- What it does: throws coolant and chips off the front of a 50,000 rpm spindle, and forms the last step of a non-contact air seal.
- Datum: the front face of the stationary cap's collar, 30 mm across.
- Cap: a 24.3 mm bore, 2 mm deep from the datum, then 19.3 mm.
- Shaft: a ground seat of 14.225 ± 0.003 mm from 2.8 mm ahead of the datum to 2 mm behind it; the nose in front is 14 mm with an M14 x 0.75 thread. A shaft nut's face, 1.7 mm behind the datum, is the stop.
- Spanner flats on the shaft begin 4.5 mm ahead of the datum and must stay free.
- The shaft can move up to 0.3 mm forward under a hard pull.
- Fitting must put no force through the bearings, and it has to come off for service.
- Low unbalance; 500 a year.

At this speed the seal can't touch, so the disc carries a 24 mm hub that enters the cap's bore with 0.15 mm of radial gap. The disc stands 0.3 mm off the collar, and a forward pull only opens that gap.

The 14.2 mm bore is a press fit, 0.025 mm under its seat. Spinning opens it by roughly 0.003 mm, so it stays tight without a screw or key that would upset the balance. It clears the 14 mm nose, and a nut on the nose thread draws it on against the shaft nut, so the bearings feel nothing.

A 30 mm rim matches the collar. Behind it the disc is relieved to 27 mm, which gives a puller an edge to grip. Total length is 5 mm, and the front face stays 1.2 mm behind the spanner flats.

I turn it from stainless 420 and harden it against grit. Bore, rims and hub are then ground in one holding to keep them concentric.

The part in build123d (millimetres):

```python
"""Slinger. z = 0 is its front face, 3.3 mm ahead of the collar's face, which is the brief's datum; z points to the rear, into the cap."""

import math
from build123d import *

EDGE = 0.3  # broken edge
COLLAR_D = 30
HUB_D = 24
HUB_L = 2
SLINGER_T, SLINGER_STEP, SLINGER_FACE_D, SLINGER_BORE = 3, 1.2, 29, 14.2
SLINGER_RIM, SLINGER_NECK_D = 2.4, 27  # a puller grips behind the rim; a nut on the nose draws it on
SLINGER_L = SLINGER_T + HUB_L
SLINGER_OUTSIDE = [(SLINGER_FACE_D, 0, EDGE), (SLINGER_FACE_D, SLINGER_STEP), (COLLAR_D, SLINGER_STEP, 0.1), (COLLAR_D, SLINGER_RIM, 0.2),
                   (SLINGER_NECK_D, SLINGER_RIM), (SLINGER_NECK_D, SLINGER_T), (HUB_D, SLINGER_T), (HUB_D, SLINGER_L, EDGE)]
SLINGER_INSIDE = [(SLINGER_BORE, 0, 0.2), (SLINGER_BORE, SLINGER_L, 0.4)]


def chamfered(corners, side):
    """The points (radius, z) of an outline with its chamfers cut; side is 1 outside and -1 in a bore."""
    points = [(c[0] / 2, c[1]) for c in corners]
    around = [(points[0][0] - side, points[0][1]), *points, (points[-1][0] - side, points[-1][1])]
    out = []
    for before, here, after, corner in zip(around, points, around[2:], corners):
        if len(corner) < 3:
            out.append(here)
            continue
        for other in (before, after):
            share = corner[2] / math.dist(here, other)
            out.append((here[0] + (other[0] - here[0]) * share, here[1] + (other[1] - here[1]) * share))
    return out


def half_section(outside, inside=()):
    """The half section of a round piece, to be revolved about z."""
    bore = chamfered(inside, -1) if inside else [(0, outside[0][1]), (0, outside[-1][1])]
    with BuildSketch(Plane.XZ, mode=Mode.PRIVATE) as section:
        Polygon(*chamfered(outside, 1), *bore[::-1], align=None)
    return section.sketch


with BuildPart() as slinger:
    revolve(half_section(SLINGER_OUTSIDE, SLINGER_INSIDE), Axis.Z)

result = slinger.part
```
